- Carries motor, gear pins and circuit board of a toy servo, between a top and a bottom case. One a toy, 20,000 a year.
- Datum: output axis; z 0 at the motor's mounting face.
- Top case: 20 x 42 mm, centred at y -11, joint at z 7.8; 17.8 mm wide inside, with 1.1 mm ribs on its side walls at y -7.1 and -23.7 that meet this part's tabs. Bottom case: joint at z -16.3, floor at z -18.5; its ribs carry the board from below, and its four tabs reach 1.2 mm up inside this part's walls. Four 1.7 mm screws pass through at x ±7.7, y 7.7 and -29.7.
- Motor at y -20.75: 16 mm across, 15 long, 5 mm boss, two M1.6 screws at x ±5.5. Its pinion ends at z 3.5.
- Pins, 1.5 mm: one at y -11.35 from z -2.2, one at y -20.75 from z 5.8; up to 40 N at the foot.
- First wheel: radius 8.3, on the nearer pin, z 1.8 to 3.3. The gear on the farther pin starts at z 3.7, is hollow to 7.7 mm across up to z 5.1 and to 4.4 mm above that, and has its seat at z 9.8, to be carried with 0.1 mm of float.
- Output spigot: 4.5 mm, through z 0 to 1.5.
- Board: 1 mm thick, upper face at z -15.3, potentiometer on the output axis, two 1.4 mm holes at (±5.7, -9).

This one moulding holds the motor and the lower ends of both pins and the output, and so sets the distances between them. Glass-filled PBT keeps those distances in heat and damp. Inside, the mould halves meet on the deck; outside, they part at the upper joint, from which the walls narrow downward.

The deck is 1.5 mm thick, with the motor below and the gears above. A 5 mm hole centres the motor's boss without play, and a 4.6 mm hole bears the output's spigot.

One pin has to stand right above the motor. A hood, 7.2 mm across, therefore bridges the pinion and carries that pin's boss. It is open toward the first wheel, so that the teeth can meet, and fits inside the hollow gear. The other pin's boss hangs under the deck beside the motor, which cuts into its side. Both pins are seated 3.9 mm deep with a light press fit.

Tabs 2.6 mm high locate the top case. Two ribs back the board, and their 1.34 mm pegs set its place; the bottom case holds it against them.

The model, in build123d:

```python
"""Servo middle. The output's axis is at x 0, y 0; z 0 lies 21.2 below the motor's mounting face, so the brief's heights are these less 21.2."""

import math
from build123d import *

DRAFT, CHAMFER = 0.5, 0.3
RUNNING = 0.1  # play of the gears on their pins and of the output's journals, all from precision tools
FINE_GRIP = 0.01
SERVO_W, SERVO_L, SERVO_Y, SERVO_WALL, SERVO_R = 20, 42, -11, 1.1, 1.2
LOW_SEAM = 4.9
DECK_Z = 21.2
DECK_T = 1.5
HIGH_SEAM = 29
DECK_TOP = DECK_Z + DECK_T
SERVO_SCREWS = [(sx * 7.7, SERVO_Y + sy * 18.7) for sx in (-1, 1) for sy in (-1, 1)]
SERVO_SCREW_HOLE = 1.9
SERVO_COLUMN_D = 3.8
TAB_T, TAB_L, TAB_H, TAB_PLAY, TAB_YS = 1.1, 2.2, 2.6, 0.05, (-5.4, -25.4)  # locate the top case before the pins enter it
MESHES = [(8, 46, 0.35, 0.4), (10, 44, 0.35, 0.35), (10, 32, 0.45, 0.3), (11, 27, 0.6, 0.25)]
CENTRES = [(pinion + wheel) * module / 2 - RUNNING / 2 for pinion, wheel, module, _ in MESHES]
MIDDLE_PIN_Y = -CENTRES[3]
MOTOR_Y, END_PIN_Y = MIDDLE_PIN_Y - CENTRES[0], MIDDLE_PIN_Y - CENTRES[1]
GEAR_PIN_D, PIN_BOSS_D, END_FLOAT = 1.5, 3.8, 0.1  # teeth, pins and journals are greased
PINS_TOP, MIDDLE_PIN_L, END_PIN_L, PIN_SEAT = 39, 20, 12, 3.9  # each pin is caught between two blind holes
MIDDLE_PIN_Z, END_PIN_Z = PINS_TOP - MIDDLE_PIN_L, PINS_TOP - END_PIN_L
HOOD_D = 7.2
HOOD_CEILING = 25.1
HOOD_TOP = 26
FIRST_Z = MIDDLE_PIN_Z + PIN_SEAT + END_FLOAT
SPIGOT_D = 4.5
MOTOR_D = 16
MOTOR_BOSS_D = 5
MOTOR_SCREW_X = 5.5
MOTOR_SCREW_Z = DECK_TOP - 0.3
DRIVER_T = 1
DRIVER_PEGS = [(s * 5.7, -9) for s in (-1, 1)]
DRIVER_PEG_D = 1.34
DRIVER_TOP = LOW_SEAM + DRIVER_T
BASE = (Align.CENTER, Align.CENTER, Align.MIN)
ORIGIN = [(0, 0)]


def lean(height):
    return abs(height) * math.tan(math.radians(DRAFT))


def stand(shape, z, height, at, mode):
    with Locations(*[Location((x, y, z), (180 if height < 0 else 0, 0, 0)) for x, y in at]):
        add(shape, mode=mode)


def slab(length, width, z, height, at=ORIGIN, radius=0, draft=DRAFT, mode=Mode.ADD, nose=0):
    """Rectangular pads or pockets that start at z and narrow by the draft, upward or (negative height) downward; nose chamfers the free end."""
    with BuildPart() as pad:
        with BuildSketch():
            RectangleRounded(length, width, radius) if radius else Rectangle(length, width)
        extrude(amount=abs(height), taper=draft)
        if nose:
            chamfer(top_edges(pad), nose)
    stand(pad.part, z, height, at, mode)


def peg(d, z, height, at=ORIGIN, draft=DRAFT, mode=Mode.ADD, nose=0):
    """Round bosses or holes, drawn like slab; with a negative draft they widen."""
    with BuildPart() as boss:
        if draft:
            Cone(d / 2, d / 2 - abs(height) * math.tan(math.radians(draft)), abs(height), align=BASE)
        else:
            Cylinder(d / 2, abs(height), align=BASE)
        if nose:
            chamfer(top_edges(boss), nose)
    stand(boss.part, z, height, at, mode)


def pocket(*sizes, **more):
    slab(*sizes, **more, mode=Mode.SUBTRACT)


def bore(*sizes, **more):
    peg(*sizes, **more, mode=Mode.SUBTRACT)


def lead_in(d, z, way, at=ORIGIN, size=CHAMFER):
    """The chamfered mouth of holes that run from z upward (way 1) or downward (-1)."""
    bore(d + 2 * size, z, way * (size + 0.1), at, 45)


def top_edges(builder):
    return builder.edges().group_by(Axis.Z)[-1]


SERVO_MIDDLE = [(0, SERVO_Y)]
MIDDLE_PIN, END_PIN, MOTOR_AT = [(0, MIDDLE_PIN_Y)], [(0, END_PIN_Y)], [(0, MOTOR_Y)]
MOTOR_SCREWS = [(s * MOTOR_SCREW_X, MOTOR_Y) for s in (-1, 1)]
FIRST_WHEEL_ROOM = (MESHES[0][1] + 3) * MESHES[0][2]
END_BOSS_TOP = END_PIN_Z + PIN_SEAT
ROOM_W, ROOM_L, SERVO_TAPER = SERVO_W - 2 * SERVO_WALL, SERVO_L - 2 * SERVO_WALL, 2 * lean(HIGH_SEAM - LOW_SEAM)


def along_walls(room, ys):
    """Spots for tabs that lie just inside the side walls of a room so wide."""
    return [(s * ((room - TAB_T) / 2 - TAB_PLAY), y) for s in (-1, 1) for y in ys]


with BuildPart() as middle:
    slab(SERVO_W, SERVO_L, HIGH_SEAM, LOW_SEAM - HIGH_SEAM, SERVO_MIDDLE, SERVO_R)
    pocket(ROOM_W, ROOM_L, HIGH_SEAM, DECK_TOP - HIGH_SEAM, SERVO_MIDDLE)
    pocket(ROOM_W - SERVO_TAPER, ROOM_L - SERVO_TAPER, LOW_SEAM, DECK_Z - LOW_SEAM, SERVO_MIDDLE)
    peg(SERVO_COLUMN_D, HIGH_SEAM, DECK_TOP - HIGH_SEAM, SERVO_SCREWS, -DRAFT)
    peg(SERVO_COLUMN_D + 0.1, LOW_SEAM, DECK_Z - LOW_SEAM, SERVO_SCREWS, -DRAFT)
    bore(SERVO_SCREW_HOLE - 0.1, DECK_Z, LOW_SEAM - DECK_Z, SERVO_SCREWS, -DRAFT)
    bore(SERVO_SCREW_HOLE - 0.1, DECK_Z, HIGH_SEAM - DECK_Z, SERVO_SCREWS, -DRAFT)
    # a hood over the pinion, open toward the first wheel, carries the end pin's boss
    peg(HOOD_D, DECK_TOP, HOOD_TOP - DECK_TOP, MOTOR_AT)
    bore(FIRST_WHEEL_ROOM, DECK_TOP, HOOD_TOP - DECK_TOP, MIDDLE_PIN, -DRAFT)
    bore(MOTOR_BOSS_D, DECK_Z, DECK_T, MOTOR_AT, 0)  # the motor's boss fits without play
    bore(MOTOR_BOSS_D, DECK_TOP, HOOD_CEILING - DECK_TOP, MOTOR_AT)
    lead_in(MOTOR_BOSS_D, DECK_Z, 1, MOTOR_AT)
    peg(PIN_BOSS_D, HOOD_CEILING, END_BOSS_TOP - HOOD_CEILING, END_PIN)
    # the middle pin's boss hangs under the deck, beside the motor
    peg(PIN_BOSS_D, DECK_TOP, FIRST_Z - END_FLOAT - DECK_TOP, MIDDLE_PIN)
    peg(PIN_BOSS_D, DECK_Z, MIDDLE_PIN_Z - SERVO_WALL - DECK_Z, MIDDLE_PIN)
    bore(MOTOR_D + 0.1, DECK_Z, -PIN_SEAT, MOTOR_AT, -DRAFT)
    for floor, at in ((MIDDLE_PIN_Z, MIDDLE_PIN), (END_PIN_Z, END_PIN)):
        bore(GEAR_PIN_D - FINE_GRIP, floor, PIN_SEAT, at, 0)
        lead_in(GEAR_PIN_D - FINE_GRIP, floor + PIN_SEAT, -1, at)
    bore(1.8, DECK_Z, DECK_T, MOTOR_SCREWS, 0)
    bore(3.4, DECK_TOP, MOTOR_SCREW_Z - DECK_TOP, MOTOR_SCREWS, 0)
    bore(SPIGOT_D + RUNNING, DECK_Z, DECK_T, draft=0)
    lead_in(SPIGOT_D + RUNNING, DECK_TOP, -1, size=0.1)
    slab(TAB_T + 0.4, TAB_L, HIGH_SEAM, DECK_TOP - HIGH_SEAM, along_walls(ROOM_W + 0.4, TAB_YS), draft=-DRAFT)
    slab(TAB_T, TAB_L, HIGH_SEAM, TAB_H, along_walls(ROOM_W, TAB_YS), nose=0.4)
    # two ribs back the board, and their pegs set its potentiometer on the output's axis
    slab(4.6, 1.9, DECK_Z, DRIVER_TOP - DECK_Z, [(x + math.copysign(1.3, x), y) for x, y in DRIVER_PEGS])
    peg(DRIVER_PEG_D, DRIVER_TOP, -DRIVER_T - 1.4, DRIVER_PEGS, 0, nose=CHAMFER)

result = middle.part
```
